- Stiff tube inside one half brush of a pool robot. It carries a soft scrubbing sleeve and drives it.
- Datum: the tube's inner end, nearest the robot's middle. The sleeve covers 0 to 165 mm.
- Unstretched, the sleeve's bore is 60.6 mm across at 0 and 63.8 at 165; it needs about 1.4 mm of stretch to grip.
- At 0, an end disc enters with a plug 56.9 mm across and 12 long. Its four barbs measure 58.3 mm across and catch 8.5 mm in.
- At 165, a toothed wheel enters with a plug 60.1 mm across and 12 long. Its barbs catch at 156, and it has four keys, 7.9 wide and 7.5 deep, at the tube's wall.
- Each plug has four barbs, which run 2.4 mm on from where they catch, toward the tube's middle. They lie 9 to 19 mm to either side of a plane through the axis and two opposite keys.
- Torque from the wheel: 3.5 N m at most.
- Always in chlorinated water, with grit.
- 80,000 are needed a year.

This is a plain wet tube with modest torque, so polypropylene is enough: it is light, cheap and indifferent to chlorine.

The outside grows from 62 mm at the inner end to 65.2 at the outer, which stretches the sleeve by 1.4 mm all along. The same taper, about half a degree, lets the 165 mm long moulding leave its core. A bevelled small end lets the sleeve start easily.

The 2.5 mm wall leaves 0.05 mm round each plug. Four slots at the large end, 8.1 wide and 8 deep, take the wheel's keys. At a radius of 31 mm, 3.5 N m is 113 N, or 28 N per key, under 2 MPa on the slot's side. The barbs therefore only have to hold the parts together lengthwise.

They snap into four windows near each end. Two slides form these and shut off on the core, so nothing is drilled afterwards.

The model, in CadQuery:

```python
"""Roller core. Its axis is z, which counts from the robot's middle: the tube's inner end, the brief's datum, lies at z = 4.5."""

import math
import cadquery as cq

WALL = 2.5
LOW_DRAFT = 0.6  # degrees, on the key slots
PLUG_BARB_X = (9, 19)
PLUG_PLAY = 0.05
BRUSH_FROM = 4.5
BRUSH_TO = 169.5
CORE_R = 32.6
CORE_SMALL_R = 31
CORE_KEYS = 4
CORE_KEY = 8
PLUG_LENGTH = 12


def slope(length, draft=LOW_DRAFT):
    return length * math.tan(math.radians(draft))


def barb_windows(z, way, play=0.0):
    """Two slots along y, for the barbs of a plug that goes up (way 1) or down into its tube."""
    near, far = PLUG_BARB_X
    middle = (near + far) / 2
    return (
        cq.Workplane("XY", origin=(0, 0, z - 2 * way * play))
        .pushPoints([(middle, 0), (-middle, 0)])
        .rect(far - near + 8 * play, 80)
        .extrude(way * (2.5 + 6 * play))
    )


def core_r(z):
    return CORE_SMALL_R + (CORE_R - CORE_SMALL_R) * (z - BRUSH_FROM) / (BRUSH_TO - BRUSH_FROM)


DISC_SNAP = (BRUSH_FROM + PLUG_LENGTH - 3.5, 1)
WHEEL_SNAP = (BRUSH_TO - PLUG_LENGTH + 3, -1)

core = (
    cq.Workplane("XZ")
    .polyline([
        (CORE_SMALL_R - WALL, BRUSH_FROM),
        (CORE_SMALL_R - 0.6, BRUSH_FROM),
        (core_r(BRUSH_FROM + 1), BRUSH_FROM + 1),
        (CORE_R, BRUSH_TO),
        (CORE_R - WALL, BRUSH_TO),
    ])
    .close()
    .revolve(360, (0, 0), (0, 1))
)

key_height = CORE_KEY + 1
more = 2 * slope(key_height)
key = (
    cq.Workplane("XY", origin=(CORE_R, 0, BRUSH_TO - CORE_KEY))
    .rect(10, CORE_KEY + 0.1)
    .workplane(offset=key_height)
    .rect(10 + more, CORE_KEY + 0.1 + more)
    .loft(ruled=True)
)
for k in range(CORE_KEYS):
    core = core.cut(key.rotate((0, 0, 0), (0, 0, 1), k * 360 / CORE_KEYS))

for z, way in (DISC_SNAP, WHEEL_SNAP):
    core = core.cut(barb_windows(z, way, PLUG_PLAY))

result = core
```
